- Lower side rail of a benchtop unit's case. It stands on two feet and closes the case between two posts.
- Datum: mid-length, at the lower inner edge.
- The posts' faces stand at ±330 mm. From each a tenon reaches 14 mm in: 25.7 mm square, one corner cut, 4 mm behind the inner face, its top 34 mm up, with an M4 thread at ±323 mm, 15 mm up.
- Under it lies a 4 mm base plate with M4 screws at 0 and ±200 mm, 16 mm outward.
- Feet at ±301 mm, 16 mm outward, have M8 studs 12 mm long that pass through the base plate.
- A coated 2 mm wall stands on it, 35 to 37 mm outward.
- Room: a lamp drawer slides out overhead, its lowest parts 44 mm up.
- Load: 55 kg on four feet, 135 N each.
- 80 a year, for either side.

Feet and base plate screw in from below and the wall stands in its top, so the section is thick at the bottom and slotted at the top. I extrude it in 6063-T6, saw and mill it to 660 mm, drill, tap and anodise it.

The underside is 8 mm thick. The foot's 12 mm stud loses 4 mm in the base plate, and the other 8 mm are all in thread, about six turns of M8. The base screws get their M4 threads in the same wall.

The inner side and the top are 4 mm thick, which places the hollow round the tenon. A slot 2.5 mm wide and 6 mm deep in the top holds the wall's lower edge without screws. At 38 mm high, the rail passes 6 mm under the lamp drawer.

The holes are symmetrical about mid-length, so one piece fits both sides. A shallow groove runs along the outer face.

The part in OpenSCAD (millimetres):

```openscad
// Side sill. Origin at mid-length on the upper inner edge: x points outward, y down, z along the rail.

$fn = 96;

IN_X = 330;  // half the room between the rails
IN_Y = 267;
RAIL = 39;
SILL = 38;  // height of the lower rails
SILL_GROOVE = [16, 26];  // below their top
SILL_GROOVE_DEEP = 0.8;
HOLLOW_IN = 4;
HOLLOW_OUT = 30;
HOLLOW_ROUND = 1;
SLOT_AT = 34.8;  // for the coated walls
SLOT_W = 2.5;
SLOT_DEEP = 6;
TENON_L = 14;
TENON_CROSS = 23;
BASE_T = 4;
BASE_SCREW_LAP = 16;
FOOT_X = 301;
FOOT_Y = 283;
CLEAR_4 = 4.5;  // clearance hole of an M4 screw
EDGE_ROUND = 1;
eps = 0.01;

module hollow() {
    skin = RAIL - 3.5;
    // rounds the outer and the inner corners
    offset(r = HOLLOW_ROUND)
        offset(r = -2 * HOLLOW_ROUND)
            offset(delta = HOLLOW_ROUND)
                polygon([
                    [HOLLOW_IN, HOLLOW_IN],
                    [HOLLOW_OUT, HOLLOW_IN],
                    [HOLLOW_OUT, SLOT_DEEP + 3],
                    [skin, SLOT_DEEP + 3],
                    [skin, HOLLOW_OUT],
                    [HOLLOW_IN, HOLLOW_OUT]
                ]);
}

module sill_section() {
    upper = SILL_GROOVE[0];
    lower = SILL_GROOVE[1];
    groove_floor = RAIL - SILL_GROOVE_DEEP;
    difference() {
        polygon(concat(
            [
                [0, 0],
                [RAIL - 0.8, 0],
                [RAIL, 4],
                [RAIL, upper],
                [groove_floor, upper + 1],
                [groove_floor, lower - 1],
                [RAIL, lower]
            ],
            [for (a = [0 : 5 : 90])
                [RAIL - EDGE_ROUND + EDGE_ROUND * cos(a),
                 SILL - EDGE_ROUND + EDGE_ROUND * sin(a)]],
            [[0, SILL]]
        ));
        hollow();
        translate([SLOT_AT, -SLOT_DEEP])
            square([SLOT_W, 2 * SLOT_DEEP]);
    }
}

module tenon_holes(half) {
    for (side = [1, -1])
        translate([-eps, TENON_CROSS, side * (half - TENON_L / 2)])
            rotate([0, 90, 0])
                cylinder(d = CLEAR_4, h = HOLLOW_IN + 2 * eps);
}

// A hole from the underside of the base up into the sill
module base_hole(x, z, d) {
    translate([x, SILL + BASE_T, z])
        rotate([90, 0, 0])
            cylinder(d = d, h = SILL / 2);
}

difference() {
    linear_extrude(height = 2 * IN_X, center = true)
        sill_section();
    tenon_holes(IN_X);
    for (z = [-200, 0, 200])
        base_hole(BASE_SCREW_LAP, z, 4);
    for (side = [1, -1])
        base_hole(FOOT_Y - IN_Y, side * FOOT_X, 8);
}
```
